A clay thrower's head sweeps from side to side on this plate, and tilts on lugs that stand on it.

Datum: wagon centreline over the fixed axle, x right, y rearward.
- Sweep axis at (48, −67), in a boss 40 mm across; ±23°.
- A 19 mm drive roller circles (0, 30) at 42 mm radius. It can push with 2.5 kN if the sweep is blocked at its middle.
- Two lugs, feet 40 × 10 mm, inner faces at x ±65, centred on y 59, bring 490 N down.
- Springs 34 mm across push down at (0, 138) inside a 40 mm cup. The space above is short, and longer springs last longer.
- A support roller's lug, foot 28 × 10 mm, is welded underneath near (−3, 146).
- Fixed neighbours: post faces at x ±81, from y −94 to −54, and a 30 mm post at (−43, −74).
- Rain gets in. 1,000 a year.

Everything here is a position in one plane, so a single laser-cut plate holds the boss, slot and lugs true to each other.

The slot runs on the line from the sweep axis through the drive centre. It is 19.2 mm wide and 88 mm between end centres, against the 84 mm the roller travels.

The head's weight bends the plate between the boss and the rear roller with about 23 N m. Across the slot that is only 15 MPa in 8 mm plate. The thickness pays for itself at the springs: a milled well, 35 mm wide and 5 mm deep, gives them 5 mm more length and leaves 3 mm of floor. A 6 mm hole at (0, 132) drains it. In the middle of the well its edge would touch the foot of the roller's lug, and the weld there would run into it; 6 mm further forward, it leaves 6 mm for the weld.

The rim round the boss has a 27 mm radius, which stays 6 mm from the post face at x 81. Just behind the rim, the plate's right edge comes within 3 mm of that post's rear corner at the end of the sweep. The left edge is cut back on a slant, and clears the round post by about 12 mm at the end of the sweep.

CAD program (CadQuery, mm):

```python
"""Yaw plate."""

from math import atan2, cos, degrees, radians, sin
import cadquery as cq

CRANK_GEAR_AT, YAW_AT = (0, 30), (48, -67)
YAW_THROW = 42
YAW_T = 8
YAW_BOSS_D = 40
FOLLOWER_D = 19
CUP_Y = 138
SPRING_WELL_D = 35
SPRING_WELL = 5


def polar(r, angle, centre=(0, 0)):
    return centre[0] + r * cos(radians(angle)), centre[1] + r * sin(radians(angle))


YAW_LINE = degrees(atan2(CRANK_GEAR_AT[1] - YAW_AT[1], CRANK_GEAR_AT[0] - YAW_AT[0]))


def outline(points, thickness):
    """A polygonal plate; a third number rounds that corner."""
    plate = cq.Workplane("XY").polyline([p[:2] for p in points]).close().extrude(thickness)
    for x, y, r in (p for p in points if len(p) > 2):
        plate = plate.edges(cq.selectors.NearestToPointSelector((x, y, thickness / 2))).fillet(r)
    return plate


(x, y), r = YAW_AT, YAW_BOSS_D / 2 + 7
rear = [(85, 15, 8), (85, 88, 8), (26, 124, 15), (26, 162, 14)]
plate = outline(
    [polar(r, 10, YAW_AT), (x + r - 9, -22, 30), *rear, *[(-q[0], *q[1:]) for q in rear[::-1]], (-42, 15, 20), polar(r, 225, YAW_AT)],
    YAW_T,
)
boss = cq.Workplane("XY").pushPoints([YAW_AT]).circle(r).extrude(YAW_T)

result = (
    plate.union(boss)
    .copyWorkplane(cq.Workplane("XY", origin=(0, 0, YAW_T)))
    .pushPoints([YAW_AT])
    .hole(YAW_BOSS_D + 0.2)
    .pushPoints([CRANK_GEAR_AT])
    .slot2D(2 * YAW_THROW + 4 + FOLLOWER_D + 0.2, FOLLOWER_D + 0.2, YAW_LINE)
    .cutBlind(-YAW_T)
    .pushPoints([(0, CUP_Y - 6)])
    .hole(6)  # drains the cup, clear of the roller lug's weld
    .pushPoints([(0, CUP_Y)])
    .hole(SPRING_WELL_D, SPRING_WELL)
)
```
